Needed: the rolling part of a robot vacuum cleaner's front caster.

- Runs on a fixed, smooth steel pin of 3 mm, 10 mm above the floor.
- Turns between two cheeks 14 mm apart.
- The plate above it lies 21.8 mm over the floor.
- Carries 32 N at worst, when the robot's whole weight is on its nose, and a few newtons normally.
- Rolls at 0.29 m/s on tiles, wood and short rugs, and is dragged sideways whenever the caster swings round.
- Must not mark floors or need oil. Dust and hair get in.
- 300,000 a year.

An axle 10 mm up fixes the diameter at 20 mm. PA6 runs dry on steel and wears slowly. The pressure is low: 32 N over 3 × 13 mm² is 0.8 MPa.

The tread is a barrel, 20 mm across in the middle and 17.6 mm at the ends. It touches near its middle, so it swivels with little scrubbing and has no sharp rim to mark the floor.

It is 13 mm wide, which leaves 0.5 mm at each cheek, and the 3.2 mm bore has 0.2 mm of play for dust. A solid roller would sink as it cools, so it is cored from both ends down to a 2 mm web between hub and rim. The hub keeps its full 13 mm length on the pin and locates the roller between the cheeks. The two halves are alike, so it can be fitted either way round.

The model, in build123d:

```python
"""Caster roller. A barrel, cored from both ends.

Drawn with its axle along z and the origin at its centre, which in use lies 10 mm above the floor with the axle level.
"""

from build123d import *

CASTER_D = 20
CASTER_W = 13

r, half = CASTER_D / 2, CASTER_W / 2
with BuildPart() as roller:
    with BuildSketch(Plane.XZ):
        with BuildLine():
            ThreePointArc((r - 1.2, -half), (r, 0), (r - 1.2, half))
            Polyline((r - 1.2, half), (r - 2.6, half), (r - 2.8, 1), (3.6, 1), (3.4, half), (1.6, half), (1.6, -half), (3.4, -half), (3.6, -1), (r - 2.8, -1), (r - 2.6, -half), (r - 1.2, -half))
        make_face()
    revolve(axis=Axis.Z)

result = roller.part
```
